At a robot's hip two drives meet at right angles, and this link joins them. The datum is the crossing of their axes. The roll drive's output flange faces forward, 38 mm behind the datum: a 16 mm pilot, six M4 threads on a 32 circle and a 3 mm dowel on that circle, pointing outward. The pitch drive's back, 66 across, faces inward 24 mm outboard of the datum. It has four M4 threads on a 58 circle at 45° and two 4 mm dowels on the same circle, fore and aft. Its lead needs a 26 mm opening in the centre, and its plug a 32 mm one centred 15 below. Either drive peaks at 30 N m. We use six a year, half of them on right hips, and want one part for both sides.

Two faces at a right angle call for an L. Extruded 6061-T6 angle already has that form, so a length is sawn off, milled to outline and drilled, then tumbled and anodised.

Both legs are 6 mm thick. The larger is 74 × 72, a little more than the drive it carries. The smaller is a tab 46 wide, rounded about the roll axis. Two of its screws' heads come within 0.6 mm of the larger leg, so the fillet that such angle has in its root is milled out, to a radius of 0.5 at most. Pitch torque twists that tab: through its screw holes 37 mm of width is left, so the shear is 3 × 30,000 / (37 × 6²) = 68 MPa, about half of what the alloy stands.

The right hip takes the same part turned upside down. The plug still hangs below the axis there, so the plate has a 32 mm opening both above and below the centre. The dowels' holes are 3.03 and 4.03, and they fix the drives' angles while the screws only clamp.

The model, in CadQuery:

```python
"""Hip yoke. An angle from the roll drive's flange to the pitch drive's back; its origin is the crossing of their axes"""

import cadquery as cq

LEG_X = 109.5
HIP_ROLL_X = 56
DRIVE_L = 59
OUTPUT_PCD = 32
BACK_PCD = 58
PILOT_D = 16
CABLE_WAY, PLUG_HOLE, PLUG_HOLE_AT = 26, 32, 15  # in the link behind a drive: for the lead's grip, and for its plug
OUTPUT_DOWEL_HOLE, DOWEL_HOLE = 3.03, 4.03  # reamed, in the links
SCREW_HOLE = 4.5  # M4
PLATE_T = 6
HIP_ROLL_FACE_Y = 38

INNER_FACE = LEG_X - DRIVE_L / 2
YOKE_X = INNER_FACE - HIP_ROLL_X
HIP_YOKE_SIDE = 36
HIP_YOKE_TAB = 46

# The seat of the pitch drive's housing, with two dowels and room for the plug and the grip of its onward lead
plate = (
    cq.Workplane("YZ", origin=(YOKE_X - PLATE_T, 0, 0))
    .moveTo((HIP_ROLL_FACE_Y - HIP_YOKE_SIDE) / 2, 0)
    .rect(HIP_ROLL_FACE_Y + HIP_YOKE_SIDE, 2 * HIP_YOKE_SIDE)
    .extrude(PLATE_T)
    .edges("|X").edges("<Y").fillet(35)
    .edges("|X").edges(">Y").fillet(12)
    .faces(">X").workplane(origin=(YOKE_X, 0, 0))
    .hole(CABLE_WAY)
    .pushPoints([(0, PLUG_HOLE_AT), (0, -PLUG_HOLE_AT)])  # it serves both hips, the right one upside down
    .hole(PLUG_HOLE)
    .polarArray(BACK_PCD / 2, 45, 360, 4)
    .hole(SCREW_HOLE)
    .pushPoints([(-BACK_PCD / 2, 0), (BACK_PCD / 2, 0)])
    .hole(DOWEL_HOLE)
)

# The seat on the roll drive's flange
tab = (
    cq.Workplane("XZ", origin=(0, HIP_ROLL_FACE_Y, 0))
    .moveTo(YOKE_X, -HIP_YOKE_TAB / 2)
    .lineTo(0, -HIP_YOKE_TAB / 2)
    .threePointArc((-HIP_YOKE_TAB / 2, 0), (0, HIP_YOKE_TAB / 2))
    .lineTo(YOKE_X, HIP_YOKE_TAB / 2)
    .close()
    .pushPoints([(0, 0)])
    .circle((PILOT_D + 0.1) / 2)
    .polarArray(OUTPUT_PCD / 2, 30, 360, 6)
    .circle(SCREW_HOLE / 2)
    .pushPoints([(OUTPUT_PCD / 2, 0)])
    .circle(OUTPUT_DOWEL_HOLE / 2)
    .extrude(PLATE_T)
)

result = plate.union(tab)
```
